A pair of inset doors closes the cupboard in a bookcase cabinet. Design one that fits either hand.

Datum: the face of the side that it hangs on, at mid-height of the opening. The opening is 501 mm high, and the other door begins beyond 467 mm. Two hinges sit 165 mm above and below the middle. Their cups are 35 mm wide and 11.5 deep, centred at 26.5 mm, with screws at 32.5 mm, 24 mm above and below the cup's centre.

Two battens cross the back at ±200 mm, with screws at 83, 233 and 383 mm. With the door shut, a push latch's plunger ends 17 mm behind the door's front face and meets a 1 mm strike stuck on the door.

Wood moisture runs from 8 to 12%, and the doors must never bind. Pushes reach 25 N. 1600 a year.

The latch and its strike leave 16 mm for the door, and the hinge cup needs at least 12. I take 16 mm pine. The cup bores are 12.5 mm deep and leave 3.5 mm in front.

Solid pine moves across the grain, so I stand the grain upright. The height then stays put, and 3 mm is enough above, below and at the hinge side. The width grows from the hinge screws toward the other door by 431 x 0.25% = 1.1 mm for each 1% of moisture. At 460.5 mm wide the door stops 3.5 mm short of the middle at 10% moisture, and 1.3 mm is left at 12%. The price is a wide gap between the doors in winter.

The screw pilots are 12 mm deep and stay blind. All bores are symmetrical about mid-height, so the door fits the other side when turned over. A router cuts both faces, with 1.5 mm chamfers round each.

CAD program (FreeCAD, mm):

```python
"""Door. One door serves both hands; its grain stands upright."""

import FreeCAD as App
import Part
from FreeCAD import Vector

HEIGHT, WIDTH = 2290, 1170
THICK = 25
THIN = 16
EASE = 1.5
STILE_W, RAIL_H = 118, 115
ROW_H = 300
NICHE_H = 555
GLIDE_H = 4
DOOR_GAP = 3  # at the hinge side, above and below
MEET_GAP = 7  # at 10% moisture; the two solid doors swell into it by 2.2 for each 1% more, and stay free to 13%
BATTEN_Z = 200
BATTEN_SCREW_X = 150
HINGE_Z = 165
PILOT_D = 2.4
PILOT_DEPTH = 12
CUP_D = 35
CUP_BORE = 12.5
CUP_X, CUP_SCREW_X, CUP_SCREWS = 26.5, 32.5, 48
OPEN_W = WIDTH - 2 * STILE_W
Z_FLOOR, Z_CEILING = GLIDE_H + RAIL_H, HEIGHT - RAIL_H
Z_SHELF = [Z_CEILING + THICK / 2 - row * (ROW_H + THICK) for row in (1, 2, 3)]
Z_CUPBOARD = Z_SHELF[2] - NICHE_H - 1.5 * THICK
DOOR_W, DOOR_H = (OPEN_W - MEET_GAP) / 2 - DOOR_GAP, Z_CUPBOARD - Z_FLOOR - 2 * DOOR_GAP
DOOR_X = DOOR_GAP + DOOR_W / 2

HINGES = [-HINGE_Z, HINGE_Z]
CUPS = [(CUP_X, z) for z in HINGES]
CUP_HOLES = [(CUP_SCREW_X, z + s * CUP_SCREWS / 2) for z in HINGES for s in (-1, 1)]
BATTEN_HOLES = [
    (DOOR_X + x, z) for z in (-BATTEN_Z, BATTEN_Z) for x in (-BATTEN_SCREW_X, 0, BATTEN_SCREW_X)
]


def bore(places, d, depth):
    """Blind holes at places (x, z) in the door's inner face."""
    return [Part.makeCylinder(d / 2, depth, Vector(x, THIN, z), Vector(0, -1, 0)) for x, z in places]


door = Part.makeBox(DOOR_W, THIN, DOOR_H, Vector(DOOR_GAP, 0, -DOOR_H / 2))
face_edges = [e for e in door.Edges if e.BoundBox.YLength < THIN / 2]
door = door.makeChamfer(EASE, face_edges)
door = door.cut(
    bore(CUPS, CUP_D, CUP_BORE)
    + bore(CUP_HOLES, PILOT_D, PILOT_DEPTH)
    + bore(BATTEN_HOLES, PILOT_D, PILOT_DEPTH)
)

result = door
Part.show(result)
```
